- Holds a plastic ball return tube, 3.4 across, up in its seat under a moving steel block, without rattle and without crushing it.
- Datum: the block's underside and its centre. The tube stands 1.9 below the underside and crosses the centre at 32 degrees to the travel; its straight part reaches 5.1 either way along the travel.
- M2 threads in the block 13 either way along the travel.
- The block is 33 long.
- A fixed floor passes 2.6 below the underside, in a trough 8.3 wide at its bottom.
- Keep at least 10 N on the tube, also when tube or seat vary a little.
- Greased, indoors, 3,000 a year.

Only 0.7 mm is free between tube and floor, and the tube's height will vary, so the clamp is a thin spring and not a rigid bridge. It is 0.3 strip of 301 spring steel, laser cut and then formed, which leaves 0.4 above the floor.

The strip is 31 long and 5 wide, inside both the block's length and the trough. Its crown is 12.5 long, a little more than the tube's straight part, and 30 degree ramps lead down to two flat feet with 2.4 holes, 26 apart.

The crown is formed 1.6 high against the tube's 1.9. Screwing the feet down therefore bends the strip by 0.3 and keeps it pressing. I estimate 21 N, still to be tested. Forming alone may be 0.1 out, which leaves 14 N, and a further 0.05 in tube or seat leaves 10.5 N against the required 10 N. A crown 1.7 high would press with only 14 N, and with 7 N after the same forming error. Bent by 0.3, the strip sees about 700 MPa, which full-hard 301 stands. The bends have 1.2 inside radius, four times the thickness, so the hard strip doesn't crack.

CAD program (FreeCAD, mm):

```python
"""Tube clamp, drawn upside down: z runs downward from the middle of the feet's thickness, 0.15 below the block's underside."""

import FreeCAD as App
import Part
from FreeCAD import Vector
from math import radians, tan

TUBE_D = 3.4
TUBE_Z = 5.8
BLOCK_BOTTOM = 6
CLAMP_L, CLAMP_W, CLAMP_CROWN, CLAMP_HOLES = 31, 5, 12.5, 26
CLAMP_T, CLAMP_BEND, CLAMP_RAMP, CLAMP_PRESS = 0.3, 1.2, 30, 0.3  # the strap is formed short of the tube, and presses it with an estimated 21 N at nominal size
TUBE_PROUD = BLOCK_BOTTOM - TUBE_Z + TUBE_D / 2
CLAMP_RISE = TUBE_PROUD - CLAMP_PRESS
CLEAR = {2: 2.4, 2.5: 2.9, 3: 3.4}


def slope(angle):
    return tan(radians(angle))


def outline(dz):
    """Points along one face of the strap, dz above its middle."""
    dx = dz * slope(CLAMP_RAMP / 2)
    left = [(-CLAMP_L / 2, dz), (-foot - dx, dz), (-crown - dx, CLAMP_RISE + dz)]
    right = [(-x, z) for x, z in reversed(left)]
    return [Vector(x, -CLAMP_W / 2, z) for x, z in left + right]


def bends(shape, *heights):
    """Edges across the strap at these heights, without those at its ends."""
    return [e for e in shape.Edges
            if abs(e.CenterOfMass.y) < 1e-4
            and abs(e.CenterOfMass.x) < CLAMP_L / 2 - 1
            and any(abs(e.CenterOfMass.z - z) < 1e-4 for z in heights)]


foot, crown = CLAMP_CROWN / 2 + CLAMP_RISE / slope(CLAMP_RAMP), CLAMP_CROWN / 2
points = outline(-CLAMP_T / 2) + outline(CLAMP_T / 2)[::-1]
profile = Part.Face(Part.makePolygon(points + points[:1]))
clamp = profile.extrude(Vector(0, CLAMP_W, 0))

# inside and outside of the bends
clamp = clamp.makeFillet(CLAMP_BEND, bends(clamp, CLAMP_T / 2, CLAMP_RISE - CLAMP_T / 2))
clamp = clamp.makeFillet(CLAMP_BEND + CLAMP_T, bends(clamp, -CLAMP_T / 2, CLAMP_RISE + CLAMP_T / 2))

for x in (-CLAMP_HOLES / 2, CLAMP_HOLES / 2):
    clamp = clamp.cut(Part.makeCylinder(CLEAR[2] / 2, 2 * CLAMP_T, Vector(x, 0, -CLAMP_T)))

result = clamp
Part.show(result)
```
